- Joins the two formed half skins of a drone's lower fin along the leading edge, and lines them up while they are glued.
- Datum: heights above the level plane under the front feet, with the aircraft in its flying attitude (parked, it sits back 2 degrees onto the fin); distances back from the nearest point of the outside leading edge at that height.
- The leading edge is curved: it lies at y = 843, 796 and 764 at heights 64, 137 and 202, with y running aft.
- At 13 behind the edge the fin is 11.7, 12.9 and 13.7 thick there, outside. The skins are 0.95 thick and want 0.18 of glue.
- A floor plate's top is at height 45. The tail cone begins near 250.
- The fin is the aircraft's rear foot: 70 N in a hard landing.
- Rain, sun, grass; 200 a year.

The strip has to touch two skins that curve in section and sweep back in side view. No flat sheet or straight stock follows that, and a mould isn't worth its cost for 200 a year. It is printed in PA12 powder as a solid, with both flanks 1.13 inside the fin's outside: the skin plus its glue.

It is 10 deep from front to back, which gives each skin a bonded land of about that width. Over 200 of height that is some 2000 mm² a side, so even the full 70 N shears the glue at only 0.04 MPa. Lining up the halves matters more than strength.

The front face stays 3.1 behind the outside edge, to leave room for a fillet of glue in the sharp nose. The strip starts at 45.5, just above the floor plate, and ends at 250, where the cone takes over.

The part in CadQuery (millimetres):

```python
"""Fin nose strip."""

import math
import cadquery as cq

SKIN_BOND = 0.18  # glue line inside the skins of wing and tail, and between two formed halves
SEAM = 0.5  # gap between the floor plate and the strip
PLY = 3
LAP = 10
NOSE_FILLET = 2
LOWER_SKIN = 0.95
TAIL_Z = 347
SADDLE_SEAT = -9
FIN_TE_Y, FIN_WEDGE, FIN_EDGE, FIN_WALL = 1000, 4.5, 1.4, LOWER_SKIN
FIN_ROWS = [(42, 874), (64, 843), (137, 796), (202, 764), (257, 744), (308, 750), (TAIL_Z + SADDLE_SEAT, 776)]  # height, leading edge
FIN_FOOT = FIN_ROWS[0][0]
FIN_TOP = FIN_ROWS[-1][0]
FIN_STRIP_TOP = 250
FIN_RIB_END = -10


def tan(degrees):
    return math.tan(math.radians(degrees))


def blend(rows, x):
    """The row at x, on curves that pass through the given rows and never overshoot them."""
    rates = [[(v - u) / (b[0] - a[0]) for u, v in zip(a, b)] for a, b in zip(rows, rows[1:])]
    slopes = [rates[0], *([2 * p * q / (p + q) if p * q > 0 else 0 for p, q in zip(a, b)] for a, b in zip(rates, rates[1:])), rates[-1]]
    k = min(max(sum(row[0] <= x for row in rows) - 1, 0), len(rows) - 2)
    step = rows[k + 1][0] - rows[k][0]
    t = (x - rows[k][0]) / step
    return [(1 + 2 * t) * (1 - t) ** 2 * a + t * (1 - t) ** 2 * step * p + t * t * (3 - 2 * t) * b + t * t * (t - 1) * step * q
            for a, b, p, q in zip(rows[k], rows[k + 1], slopes[k], slopes[k + 1])][1:]


def steps(first, last, count):
    return [first + (last - first) * k / count for k in range(count + 1)]


def nose_curve(spans, inset):
    """Points and rates of an aerofoil's curve through cubic Bezier spans from the leading edge aft, moved to its right by inset."""
    points, rates = [], []
    for k, span in enumerate(spans):
        a, b, c, d = (cq.Vector(*p) for p in span)
        for t in steps(0, 1, 8)[bool(k):]:
            rate = ((b - a) * (1 - t) ** 2 + (c - b) * (2 * t * (1 - t)) + (d - c) * (t * t)) * (3 / 8)
            point = a * (1 - t) ** 3 + b * (3 * t * (1 - t) ** 2) + c * (3 * t * t * (1 - t)) + d * t ** 3
            point += cq.Vector(rate.y, -rate.x).normalized() * inset
            points.append((point.x, point.y))
            rates.append((rate.x, rate.y))
    points[0] = (spans[0][0][0] + abs(inset), spans[0][0][1])
    return points, rates


def foil_side(chord, nose, high, flat_length, wedge, edge, inset=0, crest_share=0.33):
    """The curved front of an aerofoil's upper side. The trailing edge is at x = 0; the last flat_length is a straight wedge."""
    crest, handle = -chord * (1 - crest_share), 0.23 * (chord - flat_length)
    ease, rise = 0.3 * (-flat_length - crest), high - nose
    front = [(-chord, nose), (-chord + 0.04 * rise, nose + rise / 2), (crest - handle, high), (crest, high)]
    rear = [(crest, high), (crest + handle, high), (-flat_length - ease, edge + (flat_length + ease) * tan(wedge)), (-flat_length, edge + flat_length * tan(wedge))]
    return nose_curve([front, rear], inset)


def on_wedge(y, wedge, edge, inset=0):
    return y, edge - y * tan(wedge) - inset / math.cos(math.radians(wedge))


def symmetric_foil(plane, side, rear):
    points, rates = side
    parameters = list(range(len(points)))
    lower = [(x, -y) for x, y in reversed(points)]
    lower_ends = [(-x, y) for x, y in (rates[-1], rates[0])]
    return (
        cq.Workplane(plane)
        .spline(points, tangents=[rates[0], rates[-1]], parameters=parameters, scale=False)
        .lineTo(*rear)
        .lineTo(rear[0], -rear[1])
        .lineTo(*lower[0])
        .spline(lower, tangents=lower_ends, parameters=parameters, scale=False)
        .wire()
        .val()
    )


def fin_side(z, inset=0):
    chord, above = (FIN_TE_Y - blend(FIN_ROWS, level)[0] for level in (z, z + 1))
    swept = inset * (math.hypot(1, above - chord) - 1)
    return foil_side(chord - swept, 0, FIN_EDGE + 0.655 * chord * tan(FIN_WEDGE), 0.6 * chord, FIN_WEDGE, FIN_EDGE, inset, 0.27)


def fin_level(z):
    return cq.Plane(origin=(0, FIN_TE_Y, z), xDir=(0, 1, 0), normal=(0, 0, -1))


def fin_section(z, inset, rear):
    return symmetric_foil(fin_level(z), fin_side(z, inset), on_wedge(rear, FIN_WEDGE, FIN_EDGE, inset))


FIN_LEVELS = [FIN_FOOT - 3 + (FIN_TOP - FIN_FOOT + 6) * share ** 1.25 for share in steps(0, 1, 20)]
FIN_INSIDE = FIN_WALL + SKIN_BOND

front, rear = ([(blend(FIN_ROWS, z)[0] + FIN_INSIDE + back, z) for z in steps(FIN_FOOT + PLY + SEAM, FIN_STRIP_TOP, 20)] for back in (NOSE_FILLET, LAP + NOSE_FILLET))
inside = cq.Workplane(obj=cq.Solid.makeLoft([fin_section(z, FIN_INSIDE, FIN_RIB_END) for z in FIN_LEVELS]))
band = (
    cq.Workplane("YZ")
    .spline(front)
    .lineTo(*rear[-1])
    .spline(rear[::-1])
    .close()
    .extrude(20)
    .mirror("YZ", union=True)
)
strip = inside.intersect(band)

result = strip
```
